On a robot's rotating column plate, a slot runs out to the rim so that the cable bundle can be laid in from the side. Once the cables are in, the slot's outer stretch must be closed, to keep the bundle in and larger debris out. A site crew opens it for each cable change.

From the plate's centre, along the slot's middle line: the slot is 55 mm wide. The plate's top is flat between radius 338 and radius 392 mm, and steps up by 2 mm further in. M6 threads lie 42 mm to either side of the line, at 352 and 378 mm from the centre. The cables rise further in and must stay free.

No load from the arm reaches the piece. Indoor use; 800 a year.

The job is to bridge a 55 mm gap on a flat face, so a flat plate will do. I cut it by laser from 2 mm DC01 sheet, which spans the gap without ribs or folds. Tumbling breaks the edges that a fitter handles, and powder coating protects the steel from splashes.

The plate is 108 mm across the slot, so it rests on about 26 mm of metal at each side. In the other direction it runs from 340 to 389 mm from the centre. It thus stays outside the 2 mm step and does not stand out beyond the rim. The cables' end of the slot remains open.

Four 6.6 mm holes match the M6 threads, with enough play for easy refitting. The corners have an 8 mm radius, which keeps them on the flat of the round plate.

The part in FreeCAD (millimetres):

```python
"""Slot cover."""

import FreeCAD as App
import Part
from FreeCAD import Vector

CLEAR = {3: 3.4, 4: 4.5, 5: 5.5, 6: 6.6, 8: 9, 10: 11, 12: 13.5, 16: 17.5, 20: 22}
SHEET = 2
SLOT_SCREWS = [(x, y) for x in (-42, 42) for y in (352, 378)]


def oblong(u0, u1, v0, v1, r):
    """A plate of sheet thickness with rounded corners."""
    plate = Part.makeBox(u1 - u0, v1 - v0, SHEET, Vector(u0, v0, 0))
    corners = [e for e in plate.Edges if e.BoundBox.ZLength > SHEET / 2]
    return plate.makeFillet(r, corners)


def passing(spots, screw, depth):
    """Cutters for clearance holes from the top of the sheet."""
    return [Part.makeCylinder(CLEAR[screw] / 2, depth + 2, Vector(x, y, SHEET - depth - 1)) for x, y in spots]


cover = oblong(-54, 54, 340, 389, 8)
cover = cover.cut(passing(SLOT_SCREWS, 6, SHEET))

result = cover
Part.show(result)
```
